- Seats a satellite aerial upright on a drone's sloping wing.
- Datum: the point on the wing's top skin under the aerial's axis, 75 mm behind the leading edge.
- There the skin falls aft at 13.5° from level. Its crown has a 560 mm radius, tightening to 100 mm from about 17 mm ahead of the datum. Across the wing it is straight.
- The aerial weighs 38 g and is 61 mm tall. Its flange is 42 mm across and 3 mm thick, with four 2.9 × 9.5 mm tapping screws on a 35 mm circle, one of them straight ahead.
- The aerial's lead enters the wing by a 10 mm hole at the datum.
- The skin is 0.3 mm thick and cannot take screws.
- Load: air drag of 1 to 2 N in gusts. Rain.
- Two on each aircraft, 200 a year.

This is a wedge between a level flange and a curved slope, and it has to be glued, since the skin takes no screws. Printed PA12 can copy the wing's curve exactly, with 0.15 mm left for the glue.

The top is level, about 11.5 mm above the skin on the axis. Since the wing falls aft, the base is lowest in front and highest behind. I keep it low, but the front screw still needs material under it. The screw reaches 9.5 − 3 = 6.5 mm into the base, and such screws may be 0.8 mm over length, which makes 7.3 mm. The base is 7.5 mm thick there, so that 0.2 mm and the glue line remain between the longest screw and the skin. With the top 1 mm lower, a long screw would pierce the skin or push the base off its glue. The lowest section of the flare lies 21 mm below the top, so that it reaches the skin behind; at 20 mm it would just miss it.

The top measures 44 × 43 mm, just covering the 42 mm flange. From there the sides flare toward the wing. That widens the glued foot against the aerial's tipping and eases the air round it.

A 22 mm bore goes straight through. It gives the lead room to turn into its 10 mm hole and saves mass. Four 2.3 mm pilot holes on the 35 mm circle take the screws. Rain that creeps under the flange or past its screws would run down the bore into the wing, so the flange is set on a closed bead of silicone. The bead lies between the bore and the screws, where the top has a land 5 mm wide. An aerial that is changed needs a new bead.

CAD program (CadQuery, mm):

```python
"""Stub base. Levels an aerial on the wing; its origin is the middle of its top."""

import math
import cadquery as cq

PILOT = 2.3  # for 2.9 tapping screws in nylon
BOND = 0.15  # glue line
INCIDENCE = 16
CHORD = 345
WING_ARCS = [(12, 144, 2), (100, 32, 2), (560, 17.3, 119)]  # round the nose and aft over the top: radius, angle, flat that follows
WING_CREST = 43.25
STUB_Y = 75
STUB_RISE = 11  # the front screw ends above the skin, even 0.8 over length
STUB_SCREW_X = 17.5


def aerofoil(inset):
    """From the trailing edge forward along the underside, round the nose and back over the top."""
    x, y = WING_ARCS[0][0], inset
    heading = 180
    line = cq.Workplane("YZ").moveTo(CHORD, inset).lineTo(x, y)
    for radius, angle, flat in WING_ARCS:
        r = radius - inset
        a = math.radians(heading)
        cx, cy = x + r * math.sin(a), y - r * math.cos(a)
        middle = math.radians(heading - angle / 2)
        heading -= angle
        a = math.radians(heading)
        x, y = cx - r * math.sin(a), cy + r * math.cos(a)
        line = line.threePointArc((cx - r * math.sin(middle), cy + r * math.cos(middle)), (x, y))
        x, y = x + flat * math.cos(a), y + flat * math.sin(a)
        line = line.lineTo(x, y)
    return line.close()


def wing_block(inset, half=100):
    return aerofoil(inset).extrude(half, both=True)


wing = (
    wing_block(-BOND)
    .translate((0, -STUB_Y, -WING_CREST))
    .rotate((0, 0, 0), (1, 0, 0), -INCIDENCE)
    .translate((0, 0, -STUB_RISE))
)

sections = [
    cq.Wire.makeEllipse(across, along, cq.Vector(0, 0, z), cq.Vector(0, 0, 1), cq.Vector(1, 0, 0))
    for z, across, along in ((0, 22, 21.5), (-6, 23, 23.5), (-21, 29, 32))
]
base = cq.Workplane(obj=cq.Solid.makeLoft(sections)).cut(wing)
lead = cq.Workplane("XY").circle(11).extrude(-30)  # for the lead; a bead of silicone round it seals the flange
screws = cq.Workplane("XY").polarArray(STUB_SCREW_X, 0, 360, 4).circle(PILOT / 2).extrude(-30)

result = base.cut(lead).cut(screws)
```
